Design the rotating hub that carries a track sprocket on a model excavator. All positions are from the track's middle plane, outward positive.

- It runs on two ball bearings of 55 mm outside diameter and 6 mm width, at -6.5 to -0.5 and 15 to 21 mm. They sit on a fixed spindle, whose 60 mm flange ends at -11.5 mm. A loose spacer, 54.8 mm across and 15.5 mm long, stands between their outer rings. A fixed disc, 48 mm across, lies on the spindle's end at 21.1 to 23.1 mm and goes on from outside, after the hub and before the cover.
- The sprocket is 6 mm wide, centred on the plane, with a 59.3 mm bore and twelve M2 screws on a 64 mm circle. It goes on from outside. The track's links pass 4 to 10 mm to either side of the plane, and come within 34.7 mm of the axis.
- A cover brings in the torque. Its face lies at 27.5 mm, its spigot is 48.96 mm across and 1.5 mm long, and six M2.5 screws hold it on a 54 mm circle.

Torque peaks at 18 N m, and the track pulls with up to 840 N. Sand and water are about. We build 120 a year.

Everything here is round and shares one axis, so I turn it from 42CrMo4 bar. The alloy steel matters because only 2 mm of wall is left between the 55 mm bearing seat and the 59 mm outside that the sprocket slides over.

Both bearings go in from behind, with 0.015 mm of interference. The outer one stops against a shoulder at 21 mm. A snap-ring groove right behind the inner one shuts them in, with the spacer between them. The groove lies inside the rear flange, where the wall is still over 6 mm thick.

That flange, 68.8 mm across and 7 mm thick, ends at -3 mm and gives the sprocket its seat and its M2 threads. At the peak each of the twelve screws carries 18 / 0.032 / 12 = 47 N from the torque. The sprocket's bore has play, so they take the track's pull as well, 840 / 12 = 70 N each, and the worst one carries 117 N. That is still little for an M2 screw.

At the outer end the bore narrows to 49 mm. It centres the cover's spigot and thickens the wall to 5 mm, enough for the six M2.5 threads, which carry 111 N each.

The model, in CadQuery:

```python
"""Drive drum. Both bearings are pressed in from behind by their outer rings, and a snap ring shuts them in."""

import cadquery as cq

PITCH = {2.5: 0.45}
PRESS = 0.015
HUB_SEAT = 55
HUB_WIDTH = 6
HUB_BEARING_YS = (-6.5, 15)
HUB_END = HUB_BEARING_YS[1] + HUB_WIDTH
SNAP_GROOVE = 56.4
SNAP_THICK = 1.5
DRUM_D = 59
DRUM_BACK = -10
DRUM_END = 27.5
DRUM_MOUTH = 49
SPROCKET_WIDTH = 6

seat, flange, groove, mouth = (HUB_SEAT - PRESS) / 2, -SPROCKET_WIDTH / 2, HUB_BEARING_YS[0], DRUM_MOUTH / 2

# corners (radius, z), revolved about z
drum = (
    cq.Workplane("XZ")
    .polyline([
        (seat + 0.5, DRUM_BACK),
        (34.4, DRUM_BACK),
        (34.4, flange),
        (DRUM_D / 2, flange),
        (DRUM_D / 2, DRUM_END),
        (mouth + 0.3, DRUM_END),
        (mouth, DRUM_END - 0.3),
        (mouth, HUB_END + 0.5),
        (seat - 1.5, HUB_END + 0.5),
        (seat - 1.5, HUB_END),
        (seat, HUB_END),
        (seat, groove),
        (SNAP_GROOVE / 2, groove),
        (SNAP_GROOVE / 2, groove - SNAP_THICK - 0.1),
        (seat, groove - SNAP_THICK - 0.1),
        (seat, DRUM_BACK + 0.5),
    ])
    .close()
    .revolve(360, (0, 0), (0, 1))
)

# sprocket screws
drum = (
    drum.faces("<Z").workplane(origin=(0, 0, 0))
    .polarArray(32, 0, 360, 12)
    .hole(2)
)

# drive screws: blind tapped holes, with the core drilled two pitches deeper
drum = (
    drum.faces(">Z").workplane(origin=(0, 0, 0))
    .polarArray(27, 15, 360, 6)
    .cboreHole(2.5 - PITCH[2.5], 2.5, 4.2, 4.2 + 2 * PITCH[2.5])
)

result = drum
```
